A walking robot bumps its knees against cupboards. Design the pad that covers the front of the knee and moves with the shin, 200 a year.

Datum: the knee axis, in the leg's middle plane.
- The shin's frame is a plate 24 mm thick. Its straight front edge lies 29 mm ahead, from 12 to 30 mm below the axis; lower down it slopes forward, and higher up it falls back to a round of 19 mm radius about the axis. A 2.9 mm tapping screw comes through it from behind, 18 mm below the axis.
- With the leg straight, the pad fills a window in the thigh's cover, 111 mm wide, with its upper edge 42 mm above the axis and 36 mm corners.
- The shin's cover ends 30 mm below the axis at the centre, and its edge rises toward the sides.
- The thigh's two plates, 8 mm thick, stand 97 mm apart, astride the frame. They end in a round of 21 mm radius about the axis; from there their front edge runs up, 21 to 24 mm ahead of the axis, past the top of the pad.
- The knee bends from 0 to 135°.

It is a visible piece, in black.

The pad is small and curved both ways, so I print it in PA12, smooth it and paint it. The wall is 3 mm at the front, since this is the piece that meets the furniture.

There is one screw, so the frame itself must stop the pad from turning. A block behind the front wall runs from 24 mm below the axis to 12 mm above it. It rests on the plate's straight edge and, from 6 mm above the axis, on its round; between the two it is hollow. A slot of 24.2 mm straddles the plate with 0.1 mm at each side. It stays free of paint, and is filed where it binds. The screw goes 14 mm deep into that block from behind and cannot be seen. I ask the shin's designer for one 25 mm long instead of 19 mm.

A block on the straight edge alone does not hold the pad well enough. It is only 12 mm high, so 0.3 mm at each side lets the pad turn by nearly 3°. That is 2.5 mm at its sides, where the seam to the shin's cover is 0.6 mm. The front's foremost point also lies 16 mm above such a block's top, and the screw only 6 mm below it, so a bump there pulls at the screw with 16 / 6 = 2.7 times its force. With 8 mm of screw in the block, the thread holds roughly π x 2.9 x 6 mm x 20 MPa = 1.1 kN, so some 400 N tears it out; 5 kg of leg, stopped from 1 m/s within 5 mm, give 500 N. A bump at the pad's side, 53 mm from the middle, is worse: it tips the pad over the plate's edge, 12 mm from the middle, and pulls at the screw with 41 / 12 = 3.4 times its force, or 1.7 kN.

With the tall block and the narrow slot, the play at the sides is 0.3 mm. The plate's round pushes back through the knee axis, 4 mm below the foremost point and 18 mm above the screw, so the screw bears 4 / 18 = 0.2 times the force of a bump there. Against one at the side the taller block does not help, but the longer screw does: 12 mm of full thread hold π x 2.9 x 12 mm x 20 MPa = 2.2 kN.

The outline is 106 mm wide and ends 40 mm above the axis, so it stands 2 to 3 mm inside the thigh's window. Below, it follows the shin cover's edge with a narrow seam. The front bulges to 66 mm ahead of the axis. The sides are cut back in a curve round the knee, at least 5 mm clear of the thigh's plates. The outline trims their wall, which ends 1.1 mm thick beside the knee and a little thinner toward the upper corners, still blunt.

The model, in FreeCAD:

```python
"""Knee pad, where it sits in the robot: x across, -y ahead, z up from the floor. The knee axis lies along x at y = 0, z = 462."""

import math
import FreeCAD as App
import Part
from FreeCAD import Vector

WAY = {"x": Vector(1, 0, 0), "y": Vector(0, 1, 0)}


def outline(axis, at, *points):
    """A face across an axis, through (u, v) or (u, v, corner radius): (y, z) across x, (x, z) across y."""
    spots = [Vector(at, p[0], p[1]) if axis == "x" else Vector(p[0], at, p[1]) for p in points]
    corners = []
    for k, p in enumerate(points):
        here = spots[k]
        if len(p) == 2:
            corners.append([here])
            continue
        a = (spots[k - 1] - here).normalize()
        b = (spots[(k + 1) % len(spots)] - here).normalize()
        half = a.getAngle(b) / 2
        leg, rise = p[2] / math.tan(half), p[2] / math.sin(half) - p[2]
        corners.append([here + a * leg, here + (a + b).normalize() * rise, here + b * leg])
    edges = []
    for this, following in zip(corners, corners[1:] + corners[:1]):
        if len(this) == 3:
            edges.append(Part.Arc(*this).toShape())
        if (following[0] - this[-1]).Length > 1e-5:
            edges.append(Part.LineSegment(this[-1], following[0]).toShape())
    return Part.Face(Part.Wire(edges))


def both_sides(*points):
    """The points of an outline that is symmetric about u = 0, from those at +u."""
    return [*points, *[(-p[0], *p[1:]) for p in points[::-1]]]


def oblong(u0, u1, v0, v1, r):
    return [(u0, v0, r), (u1, v0, r), (u1, v1, r), (u0, v1, r)]


def prism(points, axis, a, b):
    """Extrudes an outline along an axis from a to b."""
    return outline(axis, a, *points).extrude(WAY[axis] * (b - a))


def section(z, half, front, n, mid):
    """The outline at height z: half wide to each side at y = mid, and closed ahead by a curve that reaches front. n: 2 an ellipse, 3 full, 6 nearly square."""
    fine = []
    for k in range(401):
        t = k * math.pi / 400
        rise = abs(math.sin(t)) ** (2 / n) if 0 < k < 400 else 0
        across = math.copysign(abs(math.cos(t)) ** (2 / n), math.cos(t))
        fine.append(Vector(half * across, mid + (front - mid) * rise, z))
    run = [0]
    for a, b in zip(fine, fine[1:]):
        run.append(run[-1] + (b - a).Length)

    # Thirteen points at even steps along the curve
    points, i = [fine[0]], 0
    for k in range(1, 12):
        s = run[-1] * k / 12
        while run[i + 1] <= s:
            i += 1
        points.append(fine[i] + (fine[i + 1] - fine[i]) * ((s - run[i]) / (run[i + 1] - run[i])))
    points.append(fine[-1])

    # Poles of the cubic spline through the points, which leaves both ends straight ahead
    ahead = Vector(0, -run[-1] / 36, 0)
    poles = [points[0], points[0] + ahead, *points[1:-1], points[-1] + ahead, points[-1]]
    for _ in range(60):
        for k in range(1, 12):
            before = 1 / 4 if k == 1 else 1 / 6
            after = 1 / 4 if k == 11 else 1 / 6
            poles[k + 1] = (points[k] - poles[k] * before - poles[k + 2] * after) * (1 / (1 - before - after))
    curve = Part.BSplineCurve()
    curve.buildFromPolesMultsKnots(poles, [4] + [1] * 11 + [4], [float(k) for k in range(13)], False, 3)
    return Part.Wire([curve.toShape(), Part.LineSegment(points[-1], points[0]).toShape()])


def even(rows, count=14):
    """Rows at even steps, on curves that pass through the given ones and never overshoot them: a loft through uneven sections bulges."""
    steps = [math.hypot(b[0] - a[0], max(abs(b[1] - a[1]), abs(b[2] - a[2]))) for a, b in zip(rows, rows[1:])]
    rates = [[(v - u) / h for u, v in zip(a, b)] for a, b, h in zip(rows, rows[1:], steps)]
    slopes = [rates[0], *([2 * p * q / (p + q) if p * q > 0 else 0 for p, q in zip(a, b)] for a, b in zip(rates, rates[1:])), rates[-1]]
    out = []
    for i in range(count):
        s, k = i * sum(steps) / (count - 1), 0
        while k < len(steps) - 1 and s > steps[k]:
            s, k = s - steps[k], k + 1
        t, h = s / steps[k], steps[k]
        out.append([(1 + 2 * t) * (1 - t) ** 2 * a + t * (1 - t) ** 2 * h * p + t * t * (3 - 2 * t) * b + t * t * (t - 1) * h * q
                    for a, b, p, q in zip(rows[k], rows[k + 1], slopes[k], slopes[k + 1])])
    return out


def body(rows, mid, wall=0):
    """A smooth solid through rows (z, half width, front, fullness), ahead of y = mid.
    With wall: the room inside, which runs 1 past the open ends and 1 past mid."""
    if wall:
        inner = []
        for k, (z, half, front, n) in enumerate(rows):
            a, b = rows[max(k - 1, 0)], rows[min(k + 1, len(rows) - 1)]
            half -= wall * math.hypot(1, (b[1] - a[1]) / (b[0] - a[0]))
            front += wall * math.hypot(1, (b[2] - a[2]) / (b[0] - a[0]))
            inner.append((z, half, front, n))
        inner[0] = (inner[0][0] - 1, *inner[0][1:])
        inner[-1] = (inner[-1][0] + 1, *inner[-1][1:])
        rows, mid = inner, mid + 1
    return Part.makeLoft([section(*r, mid) for r in even(rows)], True, False, False, 8)


KNEE_PAD = ((430, 52, -57, 3.8), (446, 54, -63, 3.8), (466, 55, -66, 3.8), (488, 54, -63, 3.8), (508, 52, -55, 3.6))
KNEE_PAD_MID = -14  # y of the widest line
PILOT = 2.3  # pilot hole of a 2.9 screw for plastics

FRAME_T, FRAME_ROUND, KNEE_Z = 24, 38, 462  # the shin's frame: its thickness, and the diameter of its round about the knee axis
PAD_SCREWS, PAD_Y = [(0, 444)], -29
KNEE_PAD_OUTLINE = ((26, 433, 50), (53, 444, 14), (53, 502, 34))
KNEE_PAD_CHEEK = ((-53, 494, 20), (-38, 474, 20), (-27, 470), (-27, 450), (-40, 446.5, 20), (-53, 439, 6))  # its sides end here, where they are still about 1 thick: y, z, radius

rib = prism(oblong(-16, 16, 438, KNEE_Z + 12, 2), "y", -80, PAD_Y + 14.5)
room = body(KNEE_PAD, KNEE_PAD_MID, 3).cut(rib)
knee = body(KNEE_PAD, KNEE_PAD_MID).cut(room)
knee = knee.common(prism(both_sides(*KNEE_PAD_OUTLINE), "y", -80, 0))
for span in ((20, 70), (-70, -20)):
    knee = knee.cut(prism([(0, 420), (0, 520), (-53, 520), *KNEE_PAD_CHEEK, (-53, 420)], "x", *span))

# It straddles the frame, and rests on its straight edge and on its round; between them it is hollow
gap = FRAME_T / 2 + 0.1
knee = knee.cut(Part.makeBox(2 * gap, -PAD_Y, 60, Vector(-gap, PAD_Y, 400)))
knee = knee.cut(prism(oblong(-56, 0, 450, KNEE_Z + 6, 3), "x", -gap, gap))
knee = knee.cut(Part.makeCylinder(FRAME_ROUND / 2, 2 * gap, Vector(-gap, 0, KNEE_Z), WAY["x"]))
for x, z in PAD_SCREWS:
    knee = knee.cut(Part.makeCylinder(PILOT / 2, 16, Vector(x, PAD_Y - 16, z), WAY["y"]))

result = knee.removeSplitter()
Part.show(result)
```
